Deep in a robot's aluminium wrist fork, a stack of 26 mm bearings takes the thrust of a gear shaft. This part reaches in from the floor face of the fork's gear chamber and clamps their outer rings.

Depths are from that face. The hole is 32 H7 to 16 mm, 26.4 mm to 110 mm, then 26.01 mm. The outermost ring lies at 116 mm. A keeper plate with a 27 mm hole presses from outside with 7.5 kN, and must stay 1 mm off the face. The shaft's 12 x 28 x 8 tail bearing lies from 0 to 8 mm and needs support across, with freedom to slide. Inside turn a 15 mm shaft and, against the stack, a nut of 16 mm across flats.

Shaft thrust peaks at 4.4 kN either way, and the fork warms in use. Each robot has two such shafts, so 600 are needed a year.

Clamping force must survive warming, so the sleeve is aluminium like the fork. Steel of this length would grow 1.3 µm less per kelvin and slowly ease the clamp. It is turned from drawn 6061-T6 tube, since most of the section is hollow.

It is 117 mm long: 116 to the bearings and 1 mm standing out for the keeper. The head, 31.96 mm across and 15 mm long, is guided in the 32 mm bore but ends short of its step. All the force therefore reaches the bearings.

The body is 25.88 mm outside and 21 mm inside. The nut is 18.5 mm over its corners and clears by more than 1 mm. Clamp and thrust at their highest, 11.9 kN on 180 mm², give 66 MPa.

The head is bored to 28.01 mm, 10 mm deep. The tail bearing slides there with 1 mm free at each end.

The model, in CadQuery:

```python
"""Thrust sleeve. Of aluminium, so that it grows with the fork; the tail bearing floats in its head.
z runs inward along the shaft: the chamber's floor face is at z = 663, and the sleeve reaches from 662, at the keeper, to 779, at the bearings."""

import cadquery as cq

LEAD = 0.5  # lead-in chamfer of bores and spigots
SLIP, WIDE_SLIP = 0.04, 0.12  # clearances across: the head's, taken off its 32 mm bore, and the body's, taken off the bearings' 26 mm
EASY = 0.01

THRUST_BEARING, THRUST_COUNT, TAIL_BEARING = dict(bore=10, d=26, width=8), 4, dict(bore=12, d=28, width=8)  # behind a wrist pinion: a matched set, two against two
KEEPER_GAP = 1  # the keeper bears on the sleeve and never reaches the fork; its screws, at 2.5 N m, clamp the outer rings through it with 7.5 kN
KEEPER_X = 662
JOURNAL_X = 811
SPUR_FLOOR_X, THRUST_X = KEEPER_X + KEEPER_GAP, JOURNAL_X - THRUST_COUNT * THRUST_BEARING["width"]
SLEEVE_HEAD_D = 32
SLEEVE_HEAD_X = 677
THRUST_SLEEVE_BORE = 21

SMALLEST = cq.selectors.RadiusNthSelector(0)

# head
part = (
    cq.Workplane("XY", origin=(0, 0, KEEPER_X))
    .circle((SLEEVE_HEAD_D - SLIP) / 2)
    .extrude(SLEEVE_HEAD_X - KEEPER_X)
    .edges("%CIRCLE")
    .chamfer(LEAD)
)

# body
part = (
    part.faces(">Z")
    .workplane()
    .circle((THRUST_BEARING["d"] - WIDE_SLIP) / 2)
    .extrude(THRUST_X - SLEEVE_HEAD_X)
    .faces(">Z")
    .edges()
    .chamfer(LEAD)
)

# tail bearing's seat
part = (
    part.faces("<Z")
    .workplane()
    .hole(TAIL_BEARING["d"] + EASY, SPUR_FLOOR_X + TAIL_BEARING["width"] + 1 - KEEPER_X)
    .faces("<Z")
    .edges(SMALLEST)
    .chamfer(LEAD)
)

# through bore, chamfered at both ends
part = (
    part.faces(">Z")
    .workplane()
    .hole(THRUST_SLEEVE_BORE)
    .edges("%CIRCLE")
    .edges(SMALLEST)
    .chamfer(LEAD)
)

result = part
```
